This is one side of a pallet conveyor's frame, 1,800 mm long; twenty are needed yearly for dusty halls. Places are (along from the driven end, up from the frame's underside), in mm, and the pallet rides at 210 up. Flange bearings for 31.75 mm shafts sit at (86, 126) and (1,714, 126), with M14 bolts 58.5 either side. Cross tubes, 76 wide, meet the inside at 480 and 1,320, centred 125 up, and each brings up to 5.7 kN; legs 76 mm square stand at 75 from each end, 13 to 89 inside the outer face. A 25.4 mm tensioning bar at 330 moves between 46 and 101 up, behind a plate on M8 screws at 292 and 368, heights 54 and 118. Joint plates take M8 at (50, 48) and (1,750, 48), and an earth stud M5 enters the underside at 156 along, 28 inside the outer face. The nearest chain runs 54 to 76 inside the outer face; tensioning presses it 13 below the underside.

A flat side for bearings and plates, with a foot to stand on the legs, makes a folded channel the natural shape. I laser-cut it from 4.76 mm S235 with its holes, fold it, and paint it with the frame.

It is 200 high, so its top stays 10 mm under the pallet. The upper flange is 40 wide. The lower one is 90, enough to cover a 76 mm leg.

Between the legs, from 140 mm inside each end, the lower flange is cut back to 45 mm. Without this, the chain would strike it when it is pressed below the underside. Now 9 mm stays clear.

The legs and cross tubes are 405 mm apart, so the moment is at most 5.7 kN x 0.405 m = 2.31 kN m. The web alone, with a modulus of 31,700 mm³, would see 73 MPa; the flanges lower that.

The tensioning bar passes through an upright slot 27.4 mm wide, which gives it 1 mm each side. Shaft holes are 42 mm, clear of the shafts.

The part in build123d (millimetres):

```python
"""Long far channel.

Z runs along it from the driven end, Y is up from its underside, and its outer face lies at x = 0.
Heights whose names end in _Z, and CONVEYOR_TOP, count from the floor, 190 below the underside.
"""

import math
from itertools import product as each
from build123d import *

X, Y, Z = Vector(1, 0, 0), Vector(0, 1, 0), Vector(0, 0, 1)
NEAR, FAR = BOTH = (-1, 1)
THIN = 0.91
SKIN = 1.52
SHEET = 3.04
WALL = 4.76
BEND_R = {THIN: 1.2, SKIN: 2, SHEET: 4, WALL: 8}
CLEAR = {4: 4.5, 5: 5.5, 6: 6.6, 8: 9, 10: 11, 12: 13.5, 14: 15.5, 16: 17.5}
CONVEYOR_EARTH = (70, 512)
CHAIN_PITCH = 19.05
CHAIN_HIGH = 16
LIFT_TEETH, CONVEYOR_TEETH = 19, 25
LIFT_R, CONVEYOR_R = (round(CHAIN_PITCH / 2 / math.sin(math.pi / n), 1) for n in (LIFT_TEETH, CONVEYOR_TEETH))
CONVEYOR_TOP = 400
CONVEYOR_HALF = 540
LONG, SHORT = 1800, 1450
CHANNEL_Z, CHANNEL_HIGH, CHANNEL_TOP_W, CHANNEL_FOOT_W = 190, 200, 40, 90
FOOT_NOTCH = (45, 140)  # between the legs the lower flange is cut back from under the return strand
AXLE_IN = {LONG: 86, SHORT: 92}  # for chains of 196 and 158 links
AXLE_Z = CONVEYOR_TOP - CHAIN_HIGH / 2 - CONVEYOR_R
AXLE_BOLT = 58.5
TAKE_UP_IN = 330
SHOE_D = 86
TAKE_UP_D = 25.4
TAKE_UP_SCREWS = list(each((-38, 38), (-32, 32)))
TAKE_UP_Z, TAKE_UP_PLATE_Z = AXLE_Z - CONVEYOR_R + CHAIN_HIGH / 2 + SHOE_D / 2, 276
TAKE_UP_TRAVEL = 55
JOINT_Z = 238
JOINT_SCREW = 50
STOP_BOX_IN, STOP_BOX_Z, STOP_BOX_SCREW = {LONG: 710, SHORT: 890}, 272, 72
STOP_GLAND = 30
START = (Align.CENTER, Align.CENTER, Align.MIN)


def at(x=0, y=0, z=0, way=Z, across=None):
    """A place whose z axis points along way and whose x axis along across."""
    if across is None:
        across = Y if abs(way.X) > 0.5 else X
    return Location(Plane((x, y, z), x_dir=across, z_dir=way))


def block(xs, ys, zs, mode=Mode.ADD):
    """A box between three pairs of faces."""
    with Locations(tuple(sum(pair) / 2 for pair in (xs, ys, zs))):
        Box(*(abs(b - a) for a, b in (xs, ys, zs)), mode=mode)


def boss(d, points, way, length, mode=Mode.ADD):
    """Cylinders that start at the points and run along way."""
    with Locations(*(at(*p, way) for p in points)):
        Cylinder(d / 2, length, align=START, mode=mode)


def drilled(d, points, way, depth):
    if points:
        boss(d, points, way, depth, Mode.SUBTRACT)


def folded(path, t):
    """The section of a folded sheet whose outside follows path; every bend turns left."""
    outer = [Vector(p) for p in path]
    lefts = [Z.cross((b - a).normalized()) for a, b in zip(outer, outer[1:])]
    inner = [p + (a + b) * (t / (1 + a.dot(b))) for p, a, b in zip(outer, lefts[:1] + lefts, lefts + lefts[-1:])]
    with BuildSketch() as section:
        Polygon(*outer, *inner[::-1], align=None)
        for corners, radius in ((inner, BEND_R[t]), (outer, BEND_R[t] + t)):
            fillet([v for v in section.vertices() if any((Vector(v) - p).length < 0.01 for p in corners[1:-1])], radius)
    return section.sketch


def side_channel_path(side):
    path = [(CHANNEL_TOP_W, CHANNEL_HIGH), (0, CHANNEL_HIGH), (0, 0), (CHANNEL_FOOT_W, 0)]
    return path if side == NEAR else [(-x, y) for x, y in path[::-1]]


side = FAR
length = LONG

def spots(points):
    return [(0, z - CHANNEL_Z, x) for x, z in points]

inward, axles = X * -side, (AXLE_IN[length], length - AXLE_IN[length])
with BuildPart() as part:
    extrude(folded(side_channel_path(side), WALL), length)
    block((-side * FOOT_NOTCH[0], -side * CHANNEL_FOOT_W), (0, WALL), (FOOT_NOTCH[1], length - FOOT_NOTCH[1]), Mode.SUBTRACT)
    drilled(42, spots((x, AXLE_Z) for x in axles), inward, WALL)
    drilled(CLEAR[14], spots((x + k * AXLE_BOLT, AXLE_Z) for x in axles for k in BOTH), inward, WALL)
    drilled(CLEAR[8], spots([(JOINT_SCREW, JOINT_Z), (length - JOINT_SCREW, JOINT_Z)] + [(TAKE_UP_IN + x, TAKE_UP_PLATE_Z + z) for x, z in TAKE_UP_SCREWS]), inward, WALL)
    with BuildSketch(Plane(spots([(TAKE_UP_IN, TAKE_UP_Z - TAKE_UP_TRAVEL / 2)])[0], x_dir=Y, z_dir=inward)):
        SlotCenterToCenter(TAKE_UP_TRAVEL, TAKE_UP_D + 2)
    extrude(amount=WALL, mode=Mode.SUBTRACT)
    if side == NEAR:
        drilled(5, spots((STOP_BOX_IN[length] + k * STOP_BOX_SCREW, STOP_BOX_Z) for k in BOTH), inward, WALL)
        drilled(22, spots((STOP_BOX_IN[length] + k * STOP_GLAND, STOP_BOX_Z) for k in BOTH), inward, WALL)
    else:
        drilled(5, [(CONVEYOR_EARTH[1] - CONVEYOR_HALF, 0, axles[0] + CONVEYOR_EARTH[0])], Y, WALL)

result = part.part
```
